Sixteen places on each excavator grab need a thicker, flat-faced seat where a 45 mm pin passes through a side plate. One article should serve them all: 1,920 a year.

Measured from the plate's face, along the pin:
- The seat's outer face stands at 12 mm. Beside the hitch this leaves the clearance required; at the hinge a hardened 74 mm flange runs against it.
- Plates are 16 or 20 mm thick, with a 55.4 mm hole. Every hole takes a seat from each side.
- The nearest plate edge is 52 mm from the pin axis, and a weld must fit inside it.
- Beside four of the seats a 30 mm post stands on the same face, its centre 65 mm from the pin axis.

The worst plate carries 29 kN from its pin. The seats are welded on first. Their bores are then finished in line, at 45 mm, on the complete jaw, and the same bar faces the seats at the hinge.

Bare 16 mm plate under 29 kN would see 29,000 / (16 × 45) = 40 MPa on the pin. Two bosses give 35 mm of bore between their chamfers and bring that down to 18 MPa.

Each is turned from S355 hollow bar, which welds well and leaves little to bore out. A bore and an outer face turned to their finished 45 mm and 12 mm would leave nothing to true up after welding. So the bore is turned to 42 mm, with a 2.5 mm chamfer at the spigot's end: 1.5 mm a side is then bored out on the jaw, and 1 mm of the chamfer remains. The outer end stands 1 mm longer, at 13 mm, with chamfers of 3.5 mm in the bore and 2 mm outside, which also finish at 1 mm. The bar must face all sixteen seats back to 12 mm, those beside the hitch as well as those at the hinge, so that one article still serves and the hitch keeps its clearance. The outer end is 74 mm across, to match the flange that runs on it.

A 55 mm spigot centres the boss in its hole, so it needs no jig of its own. The spigot is 7.5 mm long because two of them must meet inside a 16 mm plate: they fill 15 mm and leave 1 mm between.

At the plate the boss flares to 88 mm, which spreads the load into the plate. That leaves 8 mm to the nearest edge for the fillet weld, and 6 mm where a post stands beside it. The finished ends have 1 mm chamfers, so the pin enters easily.

CAD program (build123d, mm):

```python
"""Pin boss."""

from build123d import *

BOSS_D, BOSS_PROUD, BOSS_SKIRT = 74, 12, 7
SPIGOT_WALL, BOSS_SPIGOT_L = 5, 7.5  # each boss is centred in its plate by a spigot
EDGE = 1  # lead-in chamfers
MAIN_BORE = 45
BORE_STOCK, FACE_STOCK = 1.5, 1  # left for the boring bar: on each side of the bore, and on the outer face


def half_section(*corners):
    """The half section of a round piece, from corners (diameter, z)."""
    with BuildSketch(Plane.XZ) as sketch:
        Polygon(*[(d / 2, z) for d, z in corners], align=None)
    return sketch.sketch


bore = MAIN_BORE - 2 * BORE_STOCK
diameter = BOSS_D
length = BOSS_PROUD + FACE_STOCK
spigot_l = BOSS_SPIGOT_L

skirt, spigot = diameter + 2 * BOSS_SKIRT, MAIN_BORE + 2 * SPIGOT_WALL
with BuildPart() as part:
    revolve(half_section((bore, -spigot_l), (spigot, -spigot_l), (spigot, 0), (skirt, 0), (skirt, EDGE), (diameter, BOSS_SKIRT), (diameter, length), (bore, length)), Axis.Z)
    # Each chamfer is deeper by what the bar takes off, so that EDGE remains: first the spigot's end, then the outer end
    for level, facing in ((0, 0), (-1, FACE_STOCK)):
        for rank, boring in ((0, BORE_STOCK), (-1, 0)):
            chamfer(part.edges().group_by(Axis.Z)[level].sort_by(SortBy.RADIUS)[rank], EDGE + facing + boring)

result = part.part
```
